Inside a toy robot's pelvis, the right leg's swing has to move an upright rod, and the leg must be kept from coming off its shaft. The datum is the hip axis at the end face of the leg's boss. A 5 mm steel shaft comes through there. The boss has a 2.54 mm hole 5.9 mm below the axis and a pilot for a 2.6 mm screw 11 mm below. The rod's fork is 4.4 mm wide, centred 4.8 mm inward, with a slot of 3.7 mm at 11.5 mm behind and 8 mm above the axis. The leg swings 8.9° back and 8° ahead, with up to 26 N at the fork as the arm's clutch slips. A bearing frame begins 2.4 mm inward. The pelvis wall lies just outside the boss's end, and its window ends 5 to 7 mm behind the axis. 100,000 a year; no lubrication.

Plate and pin in one piece, moulded in acetal, need no grease in the fork. The space to the bearing frame is 2.4 mm, so the plate is 2.1 mm thick and keeps 0.3 mm of air.

One arm reaches down to the screw, the other back and up to a 3.4 mm pin. The pin is 5.2 mm long, so it spans the whole fork. With 26 N acting 2.7 mm from the plate, it sees 26 x 2.7 / 3.9 = 18 MPa, which is low for acetal.

A single screw would let the crank turn, so a 2.4 mm key enters the boss, and the 5.1 mm bore centres it on the shaft. The rear arm reaches 14.5 mm behind the axis, well past the window's edge. It therefore catches the pelvis wall when someone pulls the leg outward.

The part in build123d (millimetres):

```python
"""Right hip crank, mirrored from the left one. The origin is on the hip axis in the robot's middle plane:
the end face of the right leg's boss is at x = -26.8, +y is behind and +z is up."""

import math
from functools import cache
from build123d import *

DRAFT, PIN_DRAFT = 1.2, 0.6
ON_STEEL = 0.1  # on the diameter: the bore's play on the steel shaft
SCREW_D = 2.6
HIP_SHAFT = (5, 91.4)
HIP_LOBE = 11
HIP_KEY = 5.9
HIP_KEY_D = 2.4
HIP_PIN = (11.5, 8)
CRANK_PIN_D = 3.4
FORK_W = 4.4
CRANK_END = 24.7
HIP_CRANK_FACE = 26.8
X = Vector(1, 0, 0)
Z = Vector(0, 0, 1)
CUT = Mode.SUBTRACT


def tan(degrees):
    return math.tan(math.radians(degrees))


def spot(axis, at, along):
    """The point with these two coordinates across an axis, and one along it."""
    return Vector(*at[:"xyz".index(axis)], along, *at["xyz".index(axis):])


def turned(at, way, *steps):
    """A body of revolution about a line through at; each step is (distance along, diameter)."""
    plane = Plane(Vector(at), x_dir=Z if abs(way.Z) < 0.9 else X, z_dir=way)
    profile = [(0, 0, steps[0][0]), *((d / 2, 0, s) for s, d in steps if d), (0, 0, steps[-1][0])]
    return Solid.revolve(Face(Wire.make_polygon([plane.from_local_coords(p) for p in profile])), 360, Axis(plane.origin, way))


def peg(at, way, d, length):
    """A parallel peg with a lead-in."""
    return turned(at, way, (0, d), (length - 0.4, d), (length, d - 0.6))


def bore(at, way, d, depth, draft=PIN_DRAFT):
    """A cored hole with a lead-in at its mouth."""
    return turned(at, way, (-0.1, d + 0.7), (0.3, d), (depth, d - 2 * depth * tan(draft)))


def lobes(circles, axis, start, end, draft=DRAFT):
    """A plate whose outline is wrapped round circles (u, v, radius), given anticlockwise; it narrows from start to end."""
    def outline(level, less):
        edges, touches = [], []
        for a, b in zip(circles, circles[1:] + circles[:1]):
            touches.append(math.atan2(b[1] - a[1], b[0] - a[0]) - math.acos((a[2] - b[2]) / math.dist(a[:2], b[:2])))
        for c, nxt, into, out in zip(circles, circles[1:] + circles[:1], touches[-1:] + touches, touches):
            rim = lambda k, t: spot(axis, (k[0] + (k[2] - less) * math.cos(t), k[1] + (k[2] - less) * math.sin(t)), level)
            edges += [Edge.make_three_point_arc(rim(c, into), rim(c, into + (out - into) % math.tau / 2), rim(c, out)), Edge.make_line(rim(c, out), rim(nxt, out))]
        return Wire(edges)
    return Solid.make_loft([outline(start, 0), outline(end, abs(end - start) * tan(draft))], ruled=True)


@cache
def make_left_hip_crank():
    """Screwed to the left leg's hip boss, inside the pelvis wall, so that it also holds the leg on."""
    with BuildPart() as crank:
        add([lobes([(0, 0, r), end], "x", HIP_CRANK_FACE, CRANK_END) for r, end in ((4.6, (0, -HIP_LOBE, 4)), (4.3, (*HIP_PIN, 3)))])
        add(peg((CRANK_END, *HIP_PIN), -X, CRANK_PIN_D, FORK_W + 0.8))
        add(peg((HIP_CRANK_FACE, 0, -HIP_KEY), X, HIP_KEY_D, 2.5))
        add([bore((CRANK_END, 0, z), X, d, 3, 0) for z, d in ((0, HIP_SHAFT[0] + ON_STEEL), (-HIP_LOBE, SCREW_D + 0.3))], mode=CUT)
    return crank.part


piece = make_left_hip_crank()

with BuildPart() as other:
    add(piece)
    mirror(about=Plane.YZ, mode=Mode.REPLACE)

result = other.part
```
